Nine of these blades stand between the two discs of a Ø104 blower wheel, fling the air outward and tie the discs together; at nine per wheel, 270,000 are needed a year. The discs are 0.8 mm aluminium, 8 mm apart, flat from 24 mm radius outward, and can be pierced to suit the blade. The wheel runs at 26,000 rpm, and up to 32,500 rpm with the outlet blocked, in damp air, and fixed parts leave 1.7 mm behind the back disc.

Each blade is a simple arc, so it can be notched, curved and cut off in a progressive die. A radius of 47 mm over 55° takes it from 23 mm out to 51.5 mm from the axis, leaning back to leave the rim at about 35°.

I use 0.8 mm 5052-H32 aluminium, light and soft enough to rivet. The blade weighs about 0.9 g, and at 32,500 rpm it pulls outward with some 370 N. Treated as a beam across the 8 mm gap, its outer end sees about 80 MPa, well under yield.

Three tabs on each edge, 5 mm wide, pass through the discs. Six tabs share the pull at about 62 N each, or 15 MPa in shear. Their ends are staked over the slots' edges into heads 0.5 mm thick, which leaves 1.2 mm to the fixed part behind.

The part in CadQuery (millimetres):

```python
"""Impeller blade.

The origin is the centre of the blade's arc, midway between the discs, with the back disc toward +Z.
The wheel's axis is parallel to Z, 30 mm away at x = 27.2, y = -12.7.
"""

from math import degrees
import cadquery as cq

WHEEL_T = 0.8
BLADE_H = 8
BLADE_R = 47
BLADE_ARC = 55
TAB_ANGLES, TAB_W, TAB_HEAD = (11, 29, 47), 5, 0.5
staked = True

tab_arc, span = degrees(TAB_W / BLADE_R), BLADE_H + 2 * WHEEL_T
blade = (
    cq.Workplane("XZ")
    .moveTo(BLADE_R, 0)
    .rect(WHEEL_T, BLADE_H)
    .revolve(BLADE_ARC, (0, 0, 0), (0, 1, 0))
)

# Tabs through both discs; staking lays their ends over the slots' edges
if staked:
    r_in, r_out = BLADE_R - WHEEL_T / 2, BLADE_R + WHEEL_T / 2
    r_head = r_in + 2 * WHEEL_T
    z_neck, z_end = span / 2, span / 2 + TAB_HEAD
    profile = (
        cq.Workplane("XZ")
        .polyline([
            (r_in, -z_end), (r_head, -z_end), (r_head, -z_neck), (r_out, -z_neck),
            (r_out, z_neck), (r_head, z_neck), (r_head, z_end), (r_in, z_end),
        ])
        .close()
    )
else:
    profile = cq.Workplane("XZ").moveTo(BLADE_R, 0).rect(WHEEL_T, span + 4 * TAB_HEAD)
tab = profile.revolve(tab_arc, (0, 0, 0), (0, 1, 0))

for angle in TAB_ANGLES:
    blade = blade.union(
        tab.rotate((0, 0, 0), (0, 0, 1), angle - tab_arc / 2), clean=False
    )

result = blade
```
